An oil buffer stops a door loader's carriage if it overruns. This lug holds the buffer in the corner under a rail.

Datum: the buffer's axis, which runs level along the rail.

- The buffer has an M10 stud, 26 mm long, behind a shoulder 24 mm across. A locknut 11.4 mm high goes on the stud.
- A beam's upright side lies 15 mm outboard of the axis. The rail's underside lies 18 mm above it and reaches 10 mm inboard. Both are tubes with corners rounded to 8 mm, so the beam's side is flat only up to 10 mm above the axis, and the rail's underside only to 2 mm inboard.
- A switch dog on the carriage sweeps past 25 mm inboard of the axis. Stay clear of it.
- Load: 1.6 kN along the axis, from the shoulder side, on rare overruns.
- Painted steel surroundings, sawdust.
- Quantity: 30 a year.

Two faces meet in the corner, so the simplest lug is a small plate welded to both. Laser-cut S235, 29 × 44 mm and 10 mm thick, fills the space from the beam's side to 14 mm inboard of the axis. That leaves 11 mm to the passing dog.

The 11 mm hole for the stud keeps 8.5 mm of metal on the free side, and the buffer's shoulder covers its edge. Thickness follows from the push: if only the weld on the beam held, along the 36 mm below its rounded corner, 1.6 kN × 15 mm = 24 N m on a 36 × 10 mm section gives 40 MPa. The weld under the rail lowers it further. With 10 mm of plate and the 11.4 mm nut, the 26 mm stud still shows over 4 mm of thread.

CAD program (CadQuery, mm):

```python
"""Buffer lug. The buffer's axis runs along Y through x = 1315, z = 742. X points outboard and Z up; the shoulder bears on the face at y = 10."""

import cadquery as cq

CLEAR = {4: 4.5, 5: 5.5, 6: 6.6, 8: 9, 10: 11, 12: 13.5}
RAIL, RAIL_TOP, RAIL_IN = (75, 75, 4), 835, 1305
RAIL_OUT, RAIL_UNDER = RAIL_IN + RAIL[0], RAIL_TOP - RAIL[1]
BEAM = (50, 150, 4)
BEAM_IN = RAIL_OUT - BEAM[0]
BUFFER_X = 1315
BUFFER_Z = 742
BUFFER_LUG = 10

result = (
    cq.Workplane("XZ")
    .moveTo(BUFFER_X - 14, BUFFER_Z - 26)
    .lineTo(BEAM_IN, BUFFER_Z - 26)
    .lineTo(BEAM_IN, RAIL_UNDER)
    .lineTo(BUFFER_X - 14, RAIL_UNDER)
    .close()
    .moveTo(BUFFER_X, BUFFER_Z)
    .circle(CLEAR[10] / 2)
    .extrude(-BUFFER_LUG)
)
```
